Three of these hold upright lifting stages round the edge of a round platform base. Take the base's axis as r = 0 and its top as z = 0. The base is 140 mm in diameter and is screwed on from below with two M2 screws to a post, at r = 60.5 and 25 mm either side of the post's middle, which reach 3 mm above its top. In front of each post it has a window from r = 45.5 to 56.5, 47 mm wide, into which the stage's moving part dips. The stage faces the axis: its back lies at r = 60.5 and its centre at z = 24, it is 45 mm square, and it is held by M2 screws on a 39 mm square and two 2 mm pins, 10 mm either side of centre. It passes on 7 N downward, acting at r = 54.5. Nothing may stand out beyond the base's rim. The need is 120 a year.

There is little ground to stand on: only the strip between the window and the rim. The post is a 4 mm plate behind the stage with a foot at each side, 7.5 mm deep and 6 mm high. The feet begin at r = 57, just outside the window, and 0.3 mm beside the stage. Their outer corners lie at r = 69.9, inside the 70 mm rim.

The load acts 2.5 mm inside the feet's front edge, so it tips the post inward. The two screws at r = 60.5, 3.5 mm behind that edge, hold it with 7 × 2.5 / 3.5 = 5 N, which is little for M2.

The plate is tapped through for the stage. Its pin holes are blind and reamed 2.65 mm deep, with 0.7 mm of metal behind. It is milled from 6061-T6 in one piece, since a bolted foot would add a joint to the load path, then tumbled and anodised.

The model, in build123d:

```python
"""Tripod post. x runs outward from the base's axis; z = 0 is the base's underside, so its top, the brief's z = 0, lies at z = 9 here."""

import math
from build123d import *

M2 = 2
MILL_R = 1.7
STAGE_W = 45
SHORT = 45
MOUNT = 19.5  # half the square of the four M2 mounting screws
DOWEL_Y = 10
DOWEL_PRESS_D = 1.98
DOWEL_DRILL = 1.8
BLIND_DEEP = 2.65
BLIND_FLOOR = 3.3
TRIPOD_T = 9
POST_R, POST_T, POST_GAP, FOOT_Y, FOOT_L, FOOT_H, FOOT_SCREW = 60.5, 4, 1.5, 27, 7.5, 6, (60.5, 25)
TRIPOD_Z = TRIPOD_T + POST_GAP + SHORT / 2


def corners(x, y=None):
    return [(sx * x, sy * (x if y is None else y)) for sx in (-1, 1) for sy in (-1, 1)]


def span(x0, x1, y0, y1, r=0, mode=Mode.ADD):
    """A rectangle between its edges, in the open sketch."""
    with Locations(((x0 + x1) / 2, (y0 + y1) / 2)):
        RectangleRounded(abs(x1 - x0), abs(y1 - y0), r, mode=mode) if r else Rectangle(abs(x1 - x0), abs(y1 - y0), mode=mode)


def near(shapes, points):
    """The vertices that lie at those points."""
    return [v for v in shapes if any(math.dist((v.X, v.Y), p) < 0.01 for p in points)]


def top(z):
    return Plane.XY.offset(z)


def under(z=0):
    """A face that looks down, with the piece's x and, turned over, its y."""
    return Plane((0, 0, z), x_dir=(1, 0, 0), z_dir=(0, 0, -1))


def holes(face, points, d, depth=None, bore=None, sink=None):
    """Holes into a face; bore is a counterbore's (diameter, depth), sink a countersink's diameter."""
    with Locations(face), Locations(*points):
        down = (Align.CENTER, Align.CENTER, Align.MAX)
        Cylinder(d / 2, depth or 30, align=down, mode=Mode.SUBTRACT)
        if bore:
            Cylinder(bore[0] / 2, bore[1], align=down, mode=Mode.SUBTRACT)
        if sink:
            Cone(d / 2, sink / 2, (sink - d) / 2, align=down, mode=Mode.SUBTRACT)


def dowel_holes(face, points, d=DOWEL_PRESS_D):
    """Blind, drilled to a flat floor and reamed."""
    holes(face, points, DOWEL_DRILL, BLIND_FLOOR, bore=(d, BLIND_DEEP))


CROSS_DOWELS = [(-DOWEL_Y, 0), (DOWEL_Y, 0)]  # the stage's two pins, level with its centre
FOOT_SCREWS = [(FOOT_SCREW[0], s * FOOT_SCREW[1]) for s in (-1, 1)]

half, back = STAGE_W / 2, POST_R + POST_T
with BuildPart() as post:
    with BuildSketch(Plane.YZ.offset(POST_R)) as plate:
        span(-half, half, TRIPOD_T, TRIPOD_Z + half)
        span(-FOOT_Y, FOOT_Y, TRIPOD_T, TRIPOD_T + FOOT_H)
        fillet(near(plate.vertices(), [(s * half, TRIPOD_T + FOOT_H) for s in (-1, 1)]), MILL_R)
    extrude(amount=POST_T)
    with BuildSketch(top(TRIPOD_T)):  # feet
        for s in (-1, 1):
            span(back - FOOT_L, POST_R, s * (half + 0.3), s * FOOT_Y)
    extrude(amount=FOOT_H)
    holes(Plane.YZ.offset(back), [(y, TRIPOD_Z + z) for y, z in corners(MOUNT)], M2, POST_T)
    dowel_holes(Plane((POST_R, 0, TRIPOD_Z), x_dir=(0, 1, 0), z_dir=(-1, 0, 0)), CROSS_DOWELS)
    holes(under(TRIPOD_T), FOOT_SCREWS, M2, FOOT_H + MILL_R)

result = post.part
```
